- Hangs an encoder's read head below a robot's deck, beside the turning shaft that it measures.
- Upper neighbour: flat underside of a 12 mm deck, with a countersunk M8 hole 104 mm from the shaft's axis.
- Lower neighbour: a 4 mm strip with a 9 mm hole. Its upper face must lie 79 mm below the deck, and it carries the read head in toward the shaft.
- The head reads a ring on the shaft across a radial gap of 0.8 mm and works from 0.3 to 1.3 mm.
- Strip and head weigh under 100 g. The place is dry, inside the sealed hull.
- 40 a year.

The weight is negligible; what counts is that the post stands square. Any lean moves the head radially at the far end, and the gap allows only 0.5 mm either way.

I make the post a plain round bar of 6061, 25 mm across, turned to 79 mm with both ends faced. Over 79 mm, a lean of 0.5 mm needs an end face 0.5 × 25 / 79 = 0.16 mm out of square, and turning holds that easily. A 12 mm bar would allow only 0.08 mm.

Each end has an M8 thread 18 mm deep on the axis. One screw from above and one from below hold everything, and the strip can be swung about the lower screw before it is tightened. Its 9 mm hole also lets it shift 0.5 mm either way on that screw, which is all that the gap allows. The ring comes in with its shaft only once the deck is screwed down, so the gap is set on the bench: a plug centred in the reducer's bore, 35 mm across at its end, stands in for the ring, and a 0.8 mm feeler lies between plug and head while the screw is tightened. The part stays bare, as it never gets wet.

The part in OpenSCAD (millimetres):

```openscad
// Reader post. The strip's upper face lies on z = 0, the deck's underside on z = 79.

$fn = 96;
eps = 0.01;

SPACER_D = 25;
R40_FLANGE = 14;
R40_FACE = 30;
R40_LENGTH = 79;
PULLEY_T = 12;
PULLEY_RECESS = 4;
READER_T = 8;
PITCH = 1.25;  // M8
edge = 0.5;

// From the deck's underside down to the end of the reducer's input shaft.
input_depth = R40_FLANGE + R40_LENGTH - R40_FACE - 1;
reader_depth = input_depth + PULLEY_T - PULLEY_RECESS + 1 + READER_T;

depth = 18;

// A turned piece with its edges chamfered.
module turned(d, h) {
    r = d / 2;
    rotate_extrude()
        polygon([
            [0, 0], [r - edge, 0], [r, edge],
            [r, h - edge], [r - edge, h], [0, h]
        ]);
}

module drill(d, depth) {
    translate([0, 0, -depth])
        cylinder(d = d, h = depth + eps);
}

// Blind threads, with the core drilled two pitches deeper.
module tap(d, depth) {
    drill(d, depth);
    drill(d - PITCH, depth + 2 * PITCH);
}

difference() {
    turned(SPACER_D, reader_depth);
    translate([0, 0, reader_depth]) tap(8, depth);
    mirror([0, 0, 1]) tap(8, depth);
}
```
